Everything that steers with a truck's drive wheel hangs from this plate. Datum: steering axis; the underside is 185 mm above the floor.

- On top: the inner ring of a slewing bearing, bore 80 mm, ten M5 screws on a 97 mm circle. The outer ring, 165 mm across, stands still and must run clear.
- Seven cables rise through the middle, in a 60 mm opening.
- Steering gearbox at (108, 0), from below: 60 mm body, 40 mm spigot, M5 threads on a 52 mm circle. With its motor it hangs 163 mm below its face, and must end at least 25 mm above the floor.
- Encoder at radius 105 mm, 42°, from below: 20 mm spigot, three M3 threads on a 30 mm circle.
- Wheel supports below: M6 at (±69, ±38), 5 mm dowels at (±28, −38).
- Stop pin M10 at radius 133 mm, −45°, taking 2.3 kN.
- The wheel drives with 800 N at the floor.
- The plate comes in from below, through a round opening 290 mm across about the steering axis.
- 300 a year.

Gearbox, bearing and wheel all take their position from this piece, so I mill it in 6061-T6. The plate is 12 mm thick, which gives the M6 and M10 screws 12 mm of thread.

A step 114 mm across and 2 mm high lifts the inner ring, so the fixed outer ring runs 2 mm clear of the plate. A 79.97 mm pilot centres the bearing, and a 62 mm bore through it passes the cables.

Hung from the flat underside, the steering motor would end 185 − 163 = 22 mm above the floor. A recess 61 mm across and 7 mm deep raises it to 29 mm. The 5 mm left above still takes countersunk M5 heads. The encoder is held by countersunk screws too.

One dowel enters a 5.05 mm round hole, the other an 8 mm slot, so the pair locates the wheel without fighting over its pitch. The six-sided outline widens only toward gearbox, encoder and stop pin.

CAD program (CadQuery, mm):

```python
"""Module plate. A step lifts the slewing ring, so that its outer ring runs clear. The steering gearbox is let in, so that its motor ends more than 25 mm above the floor. z = 0 is the plate's underside."""

import math
import cadquery as cq


def sin(a):
    return math.sin(math.radians(a))


def cos(a):
    return math.cos(math.radians(a))


CHEEK_Y = 32
CHEEK_T = 12
CHEEK_SCREW_X = 69
CHEEK_DOWEL_X = 28
MODULE_T = 12
MODULE_BORE = 62
MODULE_PILOT_H = 5
RING_STEP = 2
GEARBOX_RECESS = (61, 7)
ENCODER_SPIGOT = 20
DOWEL_SLIP = 5.05
DOWEL_SLOT = (8, 11)
RING_BORE = 80
RING_SHOULDERS = (114, 134)
INNER_PCD = 97
RING_SCREWS = 10
RING_PILOT = RING_BORE - 0.03
GEAR_MODULE = 1.5
RING_TEETH = 120
PINION_TEETH = 24
ENCODER_TEETH = 20
PINION_X = GEAR_MODULE * (RING_TEETH + PINION_TEETH) / 2
ENCODER_ANGLE, ENCODER_R, ENCODER_PCD = 42, GEAR_MODULE * (RING_TEETH + ENCODER_TEETH) / 2, 30
STOP_ANGLE = -45
STOP_R = 133
STEER_SPIGOT = 40
STEER_PCD = 52
CLEAR = {3: 3.4, 4: 4.5, 5: 5.5, 6: 6.6, 8: 9, 12: 13}
SIDES = (-1, 1)


def polar(radius, angle):
    return radius * cos(angle), radius * sin(angle)


def bolt_circle(pcd, count, start=0):
    return [polar(pcd / 2, start + 360 * k / count) for k in range(count)]


def countersink(body, points, d):
    """A clearance hole for an ISO 10642 screw."""
    face = cq.Workplane("XY", origin=(0, 0, MODULE_T))
    return body.copyWorkplane(face).pushPoints(points).cskHole(CLEAR[d], 2 * 1.12 * d, 90)


def section(points):
    """A lathe section from (diameter, z) points."""
    return cq.Workplane("XZ").polyline([(d / 2, z) for d, z in points]).close()


def both_sides(points):
    """A half outline (u, v) with its mirror image in v."""
    return [*points, *((u, -v) for u, v in reversed(points))]


def cheek_tops(x):
    return [(a * x, b * (CHEEK_Y + CHEEK_T / 2)) for a in SIDES for b in SIDES]


def cheek_dowels():
    """The first stands in a reamed hole of the module plate, the second in a slot."""
    return [(s * CHEEK_DOWEL_X, -CHEEK_Y - CHEEK_T / 2) for s in SIDES]


def dowel_slot():
    return cq.Workplane("XY").pushPoints(cheek_dowels()[1:]).slot2D(DOWEL_SLOT[0], DOWEL_SLIP).extrude(DOWEL_SLOT[1])


def module_blank():
    """Six-sided with rounded corners; it lies under the ring, and widens toward steering gear, encoder and stop pin."""
    side = [(-84, 78), polar(STOP_R + 13, -STOP_ANGLE), (142, 22)]
    return (
        cq.Workplane("XY")
        .polyline(both_sides(side)).close()
        .extrude(MODULE_T)
        .edges("|Z").edges("<X").fillet(45)
        .edges("|Z").edges(">X").fillet(24)
        .edges("|Z").edges(">Y or <Y").fillet(12)
    )


def about(c, points):
    return [(c[0] + x, c[1] + y) for x, y in points]


encoder, step, top = polar(ENCODER_R, ENCODER_ANGLE), MODULE_T + RING_STEP, MODULE_T + MODULE_PILOT_H

ring_seat = section([
    (0, MODULE_T), (RING_SHOULDERS[0], MODULE_T), (RING_SHOULDERS[0], step), (RING_PILOT, step), (RING_PILOT, top - 0.5),
    (RING_PILOT - 1, top), (0, top),
]).revolve(360, (0, 0, 0), (0, 1, 0))
gearbox = cq.Workplane("XY").center(PINION_X, 0).circle(GEARBOX_RECESS[0] / 2).extrude(GEARBOX_RECESS[1])

plate = module_blank().union(ring_seat).cut(gearbox).cut(dowel_slot())
plate = (
    plate.copyWorkplane(cq.Workplane("XY", origin=(0, 0, top)))
    .pushPoints([(0, 0)]).hole(MODULE_BORE)
    .pushPoints([(PINION_X, 0)]).hole(STEER_SPIGOT)
    .pushPoints([encoder]).hole(ENCODER_SPIGOT)
    .pushPoints(cheek_tops(CHEEK_SCREW_X)).hole(6)
    .pushPoints(cheek_dowels()[:1]).hole(DOWEL_SLIP)
    .pushPoints(bolt_circle(INNER_PCD, RING_SCREWS)).hole(5)
    .pushPoints([polar(STOP_R, STOP_ANGLE)]).hole(10)
)
plate = countersink(plate, about((PINION_X, 0), bolt_circle(STEER_PCD, 4, 45)), 5)
plate = countersink(plate, about(encoder, bolt_circle(ENCODER_PCD, 3, ENCODER_ANGLE)), 3)

result = plate
```
